- Insulates one side wall of an incubator chamber. Both sides should take the same piece, so 1,200 are needed a year.
- It is up to 80 °C inside and 22 °C outside, and a 500 W heater must hold that.
- Datum: x from the cabinet's centreline, y from its front face, z from the ground.
- It is glued to the wall's outer face, at x = ±273.2 mm. The cabinet's panel has its inner face at x = ±346.8, and the last 15 mm before it are for cables and screw tips.
- Neighbouring insulation lies below z = 323.8, above z = 1016.2 and behind y = 646.2. There should be no gaps to it.
- In front, screw tips reach back to y = 9.5.
- Shelf screws stick 7.4 mm out of the wall, at z = 550 and 850: on the left at y = 127 and 472, on the right at y = 93 and 438. They are 4.2 mm thick.

I use rigid PIR foam board at about 0.025 W/mK. At 50 mm a side loses 0.025 × 0.44 m² × 58 K / 0.05 m = 13 W. That is little beside the heater's 500 W. The board also leaves 23.6 mm to the cabinet's panel, more than the cables ask.

The board is a plain rectangle of 632 × 692 mm, routed from sheet. It butts against the insulation below, above and behind. Its front edge starts at y = 14, 4.5 mm behind the screw tips.

The shelf screws sit differently on the two sides, so the board has eight 16 mm holes, of which each side uses four. They go right through, so the left and the right wall can touch opposite faces of the board. Wells cut from one face could serve both sides too, if the board were turned top to bottom for the left and that side's four were cut at z = 490 and 790. But wells need a set depth, and the open holes cost little: at 10 W/m²K all eight lose 0.0016 m² × 10 × 58 K = 0.9 W. The wide holes also forgive a board that is glued on a few millimetres off.

The part in OpenSCAD (millimetres):

```openscad
// Side insulation, laid flat: x here is the brief's y, y is its z, and z runs through the board's thickness.

$fn = 96;

BOTH = [-1, 1];
LINER_T = 1.21;
FLOOR = 325;
ROOF = 1015;
REAR = 645;
SLAB = 50;
SLAB_Y = 14;
TIP_ROOM = 16;
UPRIGHTS = [for (s = BOTH, y = [110, 455]) [s, y, 700]];  // side, y, z
UPRIGHT_HOLES = [for (s = BOTH) [-17, s * 150]];  // along the upright's face, up
UPRIGHT_SCREWS = [
    for (upright = UPRIGHTS, hole = UPRIGHT_HOLES)
        [upright[1] + upright[0] * hole[0], upright[2] + hole[1]]
];

// A round hole at each place.
module holes(places, d) {
    for (p = places)
        translate(p)
            circle(d = d);
}

module slab() {
    linear_extrude(SLAB)
        difference() {
            translate([SLAB_Y, FLOOR - LINER_T])
                square([REAR + LINER_T - SLAB_Y, ROOF - FLOOR + 2 * LINER_T]);
            holes(UPRIGHT_SCREWS, TIP_ROOM);
        }
}

slab();
```
